Terminal for a mains transformer: it connects the end of a coil to the customer's push-on receptacle. 60,000 a year.

Datum: centre of the slot at the front face of the moulded nylon rail.
- Front: receptacle for a 4.8 x 0.8 mm blade to IEC 61210. Some customers solder a wire on instead.
- Slot: 4.1 x 0.8 mm, 4.4 mm deep, open at the back.
- Load: 67 N as the receptacle is pushed on, and again as it is pulled off. The nylon may bear 80 MPa.
- Back: one copper wire, 0.355 mm, carrying 0.32 A. It must be joined from the outer side of the unit. The rail ends 1.8 mm outward of the datum, and there is room to 11.8 mm.
- The next terminal can be only 7 mm away; keep 1.5 mm between bare metal.
- The rail is already moulded when the terminal goes in.

Brass C260 strip, 0.8 mm thick, gives the blade its standard thickness, conducts well and solders once tinned. The tab is stamped flat; only the tail is bent, after fitting.

The blade is 4.8 mm wide and 9 long. Its tip is bevelled 10° on both faces to about 0.3 mm, to lead into the receptacle. A 2 mm hole takes a soldered wire.

Pushing is taken by shoulders 5.4 mm wide, which overlap the slot by 0.65 mm a side: 67 / 1.04 = 64 MPa. They leave 1.6 mm to a neighbour 7 mm away.

Pulling is taken first by three pairs of barbs on a 4 mm shank. They are 4.4, 4.5 and 4.6 mm wide, narrowest first into the slot, so each pair cuts fresh nylon. Together they stand 0.96 mm² proud of the slot: 70 MPa if all the nylon they cut through sprang back behind them. Some will not, and under 0.84 mm² they pass 80 MPa, so the barbs can't be counted on to hold 67 N alone.

Behind the rail the tail turns outward and ends 9 mm from the datum, where an iron can reach. The bend holds the pull if the barbs slip: after 0.8 mm at most, the tail lies on the rail's back over 0.6 x 4 mm, 67 / 2.4 = 28 MPa. That bends the brass at 67 x 1.5 / 0.43 = 234 MPa, so the strip must be half-hard, which yields at about 350. A 2 mm neck keeps the wire's turns in place for soldering.

The part in CadQuery (millimetres):

```python
"""Tab. The shoulders bear on the rail's front at y = 0; the tail is bent outward behind the rail."""

from math import radians, tan
import cadquery as cq

RAIL_DEPTH = 4.4
TAB_T = 0.8
TAB_BEND_R = 0.8
BLADE_W, BLADE_L, BLADE_CHAMFER = 4.8, 9, 0.7
BEVEL_L, BEVEL_ANGLE = 1.4, 10  # lead-in on both faces
TAB_HOLE_D, TAB_HOLE_AT = 2, 3.2  # wider than the standard's detent hole, to take a soldered wire too
SHOULDER_W, SHOULDER_L, SHANK_W = 5.4, 3, 4
BARB_L, BARBS = 0.9, [(1.2, 4.6), (2.2, 4.5), (3.2, 4.4)]  # place and width: each pair bites deeper than the one ahead
TAIL_L, NECK_W, NECK_L, HEAD_L, TAIL_R = 7.8, 2, 2.6, 1.4, 0.4
NECK_X = TAB_T / 2 + TAB_BEND_R + TAIL_L - HEAD_L - NECK_L / 2
NECK_Y = RAIL_DEPTH + TAB_BEND_R + TAB_T / 2


def tip_bevels(tip, thickness):
    """The wedges that come off both faces of a blade which ends at y = tip."""
    face = thickness / 2
    return (
        cq.Workplane("XY")
        .polyline([(face, tip), (face, tip + BEVEL_L), (face - BEVEL_L * tan(radians(BEVEL_ANGLE)), tip)])
        .close()
        .extrude(BLADE_W, both=True)
        .mirror("YZ", union=True)
    )


tip, bend_x = -SHOULDER_L - BLADE_L, TAB_T / 2 + TAB_BEND_R
bevels = tip_bevels(tip, TAB_T)

# one side of the outline, from the tip to the bend
side = [
    (tip, BLADE_W / 2 - BLADE_CHAMFER),
    (tip + BLADE_CHAMFER, BLADE_W / 2),
    (-SHOULDER_L, BLADE_W / 2),
    (-SHOULDER_L, SHOULDER_W / 2),
    (0, SHOULDER_W / 2),
    (0, SHANK_W / 2),
]
for at, width in BARBS:
    side += [(at, SHANK_W / 2), (at, width / 2), (at + BARB_L, SHANK_W / 2)]
side.append((RAIL_DEPTH, SHANK_W / 2))

blade = (
    cq.Workplane("YZ")
    .polyline(side + [(y, -z) for y, z in reversed(side)])
    .close()
    .moveTo(tip + TAB_HOLE_AT, 0)
    .circle(TAB_HOLE_D / 2)
    .extrude(TAB_T / 2, both=True)
    .cut(bevels)
)

bend = (
    cq.Workplane("XZ", origin=(bend_x, RAIL_DEPTH, 0))
    .moveTo(-bend_x, 0)
    .rect(TAB_T, SHANK_W)
    .revolve(90, (0, 0, 0), (0, -1, 0))
)

notches = (
    cq.Workplane("XZ", origin=(0, NECK_Y, 0))
    .pushPoints([(NECK_X, -SHANK_W / 2), (NECK_X, SHANK_W / 2)])
    .rect(NECK_L, SHANK_W - NECK_W)
    .extrude(TAB_T, both=True)
)
tail = (
    cq.Workplane("XZ", origin=(0, NECK_Y, 0))
    .moveTo(bend_x + TAIL_L / 2, 0)
    .rect(TAIL_L, SHANK_W)
    .extrude(TAB_T / 2, both=True)
    .cut(notches)
    .edges("|Y")
    .edges("not <X")
    .fillet(TAIL_R)
)

result = blade.union(bend).union(tail)
```
